Please design the rudder for a 1600 mm model glider. Weight this far aft costs ballast in the nose. It turns 25° each way and sees about 3 N of side load at 20 m/s.

Zero is where the hinge line crosses the tailplane's middle plane. The line leans aft 17.5° going up. Three hinges sit 35, 90 and 145 mm above zero, each with a T-shaped leaf 3 mm deep, whose 10 mm bar reaches 10.5 mm behind the line. The fin ahead is about 16 mm thick at its rear edge low down, thins toward its top at 183 mm, and has its rear edge bevelled about 14° each side.

The elevator's bridge crosses at zero, reaches 5 mm aft and swings 8.5 mm up and down. A control horn with a 14 × 18 mm base goes on the left face, 25 mm below zero, its front 6.5 mm behind the hinge line and its seat 4 mm from the middle plane. Its base rises 2.5° toward the rear, in line with the pushrod. Two 4.6 mm posts, 3.2 and 15.2 mm behind its front, pass through to a backplate of the same outline on the right face, 8 mm from the horn's seat. 20,000 a year.

Low mass at the tail decides the material: EPO foam at 0.033 g/cm³, steam-moulded in a two-part tool split on the middle plane. The hinge pockets all open to the left, so they need no slides.

The rudder is 221 mm tall and up to 16 mm thick, matching the fin. Its chord falls from about 80 mm near the foot to 45 at the top. The trailing edge stays 4.2 mm thick, since beads don't fill a sharp edge. The nose is a vee with about 17° of bevel each side; with the fin's 14° that clears the 25° throw.

A notch reaches 11 mm above and below the tailplane's plane and 12 mm behind zero, so the elevator's bridge can swing inside it. Below the notch, the foot carries the horn. There the foam is recessed on both faces to an 8.6 mm pad, with two tapered holes for the posts.

CAD program (CadQuery, mm):

```python
"""Rudder, drawn where it sits in the airframe: x to the left, y aft, z up. The brief's zero is at (0, 965, 10)."""

import math
import cadquery as cq

DRAFT = 1.0
EDGE = 3.2  # trailing edge of the wing; the rudder's is 1 thicker
GLUE = 0.05
SKIN, HINGE_GAP, HINGE_BEVEL = 4, 0.25, 2.4
TAIL_Z = 10
RUDDER_Y, RUDDER_LEAN = 965, 17.5  # the hinge line at the tailplane's height
RUDDER = [  # height, trailing edge, half thickness
    (-29, 1027, 4.5), (-26.5, 1033, 6.3), (-20, 1036, 7.6), (-5, 1037, 8), (30, 1038, 8), (75, 1042, 7.9), (108, 1048, 7.6), (143, 1058, 7),
    (168, 1068, 6.3), (181, 1072, 5.6), (188, 1071, 4.8), (192, 1067, 3.4),
]
RUDDER_NOTCH = (977, -1, 21)  # room for the elevator's bridge
RUDDER_HINGES = (45, 100, 155)
RUDDER_HORN_Z = -15
TAIL_SERVO_Z = -6.5
RUDDER_SERVO_Y = 838
HINGE_WIDE = 6
HINGE_EYE = 2
HINGE_LEAF = 2
HINGE_BAR = 10
HINGE_FORE = 15
HINGE_FORK = 8
HINGE_AFT = 9.5
HORN_BASE = (14, 18)
HORN_POSTS = (3.2, 15.2)
HORN_POST_D = 4.6
HORN_SQUEEZE = 0.3  # of the foam, under the horn and under its backplate
RUDDER_HORN_Y = 6.5
ARM_LONG = 14


def slope_of(degrees):
    return math.tan(math.radians(degrees))


def window(u0, u1, v0, v1, radius=0):
    """A rectangle, from its limits."""
    sketch = cq.Sketch().push([((u0 + u1) / 2, (v0 + v1) / 2)]).rect(u1 - u0, v1 - v0).reset()
    return sketch.vertices().fillet(radius).reset() if radius else sketch


def flared(plane, u0, u1, v0, v1, depth, draft, radius=0):
    """A block that widens by its draft, away from a window on a workplane."""
    grow = abs(depth) * slope_of(draft)
    near = window(u0, u1, v0, v1, radius)
    far = window(u0 - grow, u1 + grow, v0 - grow, v1 + grow, radius + grow if radius else 0)
    return plane.placeSketch(near, far.moved(cq.Location((0, 0, depth)))).loft()


def pocket(x0, x1, y0, y1, floor, depth=16, draft=DRAFT):
    """A moulded pocket that opens downward from its floor."""
    return flared(cq.Workplane("XY", origin=(0, 0, floor)), x0, x1, y0, y1, -depth, draft)


def rudder_line(z):
    return RUDDER_Y + (z - TAIL_Z) * slope_of(RUDDER_LEAN)


RUDDER_AXIS = cq.Vector(0, slope_of(RUDDER_LEAN), 1).normalized()
RUDDER_HINGES_AT = [cq.Location(cq.Plane((0, rudder_line(z), z), RUDDER_AXIS, (-1, 0, 0))) for z in RUDDER_HINGES]
RUDDER_HORN_FRONT = rudder_line(RUDDER_HORN_Z) + RUDDER_HORN_Y
RUDDER_ROD_RISE = math.degrees(math.atan2(RUDDER_HORN_Z - TAIL_SERVO_Z + ARM_LONG, RUDDER_HORN_FRONT - RUDDER_SERVO_Y))
RUDDER_HORN_AT = (
    cq.Location((SKIN, RUDDER_HORN_FRONT, RUDDER_HORN_Z), (1, 0, 0), RUDDER_ROD_RISE)
    * cq.Location((0, 0, 0), (0, 1, 0), 90)
)


def hinge_pocket():
    """The I-shaped pocket for both leaves of a hinge, and the notch for its knuckle."""
    bar, leaf, fork, eye = HINGE_BAR / 2 + GLUE, HINGE_LEAF / 2 + GLUE, HINGE_WIDE / 2 + 0.3, HINGE_EYE + 0.8
    tool = pocket(-fork, fork, -eye, eye, 10, 22)
    for limits in ((-bar, bar, -HINGE_FORE - leaf, -HINGE_FORE + leaf), (-leaf, leaf, -HINGE_FORE, HINGE_AFT),
                   (-bar, bar, HINGE_AFT - leaf, HINGE_AFT + leaf), (-fork, fork, -HINGE_FORK - GLUE, 0)):
        tool = tool.union(pocket(*limits, GLUE, 12))
    return tool.val()


def horn_seats():
    """About a horn's place: the recesses for horn and backplate, and the holes for the posts."""
    half, long = HORN_BASE[0] / 2 + 0.3, HORN_BASE[1] + 0.3
    outer = flared(cq.Workplane("XY", origin=(0, 0, HORN_SQUEEZE)), -half, half, -0.3, long, 8, 3, 2.3)
    inner = flared(cq.Workplane("XY", origin=(0, 0, -2 * SKIN - HORN_SQUEEZE)), -half, half, -0.3, long, -8, 3, 2.3)
    height = 2 * SKIN + 2
    holes = [
        cq.Solid.makeCone(HORN_POST_D / 2 + 0.1, HORN_POST_D / 2 + 0.3, height, cq.Vector(0, y, -SKIN - height / 2))
        for y in HORN_POSTS
    ]
    return [outer.val(), inner.val(), *holes]


def fin_pockets():
    tool = hinge_pocket()
    return [tool.moved(at) for at in RUDDER_HINGES_AT]


def rudder_section(z, edge, half):
    nose, tail = rudder_line(z), min(half, EDGE / 2 + 0.5)
    corners = [(0, nose + HINGE_GAP), (half, nose + HINGE_BEVEL + 0.5), (tail, edge), (-tail, edge), (-half, nose + HINGE_BEVEL + 0.5)]
    return cq.Wire.makePolygon([cq.Vector(x, y, z) for x, y in corners], close=True)


def rudder_pockets():
    return [*fin_pockets(), *(seat.moved(RUDDER_HORN_AT) for seat in horn_seats())]


def make_rudder():
    rear, low, high = RUDDER_NOTCH
    rudder = cq.Workplane(obj=cq.Solid.makeLoft([rudder_section(*row) for row in RUDDER]))
    for depth in (12, -12):
        rudder = rudder.cut(flared(cq.Workplane("YZ"), rear - 40, rear, low, high, depth, 2, 3))
    for tool in rudder_pockets():
        rudder = rudder.cut(tool)
    return rudder


result = make_rudder()
```
